- Connects two contactors in series in a mobile robot's 50 V battery circuit.
- It lies on two M5 studs, 28 mm apart at equal height. Each stud stands 10 mm high.
- One stud also takes a ring terminal 1.2 mm thick; both take a 4.7 mm nut.
- Current: 40 A continuous, limited by a fuse.
- The robot shakes over floor joints for years, so the contact faces must stay clean and tight.
- 1,000 a year.

Over such a short distance a flat bar is simpler than a cable with two crimped ends, and it cannot be routed wrongly.

I laser-cut it from 2 mm copper, 14 mm wide with round ends, 42 mm long overall. The 5.5 mm holes pass the M5 studs. The narrowest section, beside a hole, is (14 - 5.5) x 2 = 17 mm², so 40 A makes 2.4 A/mm². Between the studs the bar loses about 0.03 W and stays cool.

Bar, ring terminal and nut stack up to 2 + 1.2 + 4.7 = 7.9 mm, so the 10 mm studs still show thread above the nut. Tumbling removes the cutting burrs, which would otherwise hold the contact faces apart. A 5 µm nickel layer keeps the copper from tarnishing under the nuts.

The model, in CadQuery:

```python
"""Bus bar."""

import cadquery as cq

THIN_T = 2
CONTACTOR_Y = (332, 380)
CONTACTOR_STUDS = 20
CLEAR_HOLE = {3: 3.4, 4: 4.5, 5: 5.5, 6: 6.6, 8: 9, 10: 11}
SIDES = (1, -1)  # toward +y and -y, the bar's two ends


def foot(pitch, width, d):
    return (
        cq.Workplane("XY")
        .slot2D(pitch + width, width, 90)
        .pushPoints([(0, s * pitch / 2) for s in SIDES])
        .circle(CLEAR_HOLE[d] / 2)
    )


pitch = CONTACTOR_Y[1] - CONTACTOR_Y[0] - CONTACTOR_STUDS
bar = foot(pitch, 14, 5).extrude(THIN_T)

result = bar
```
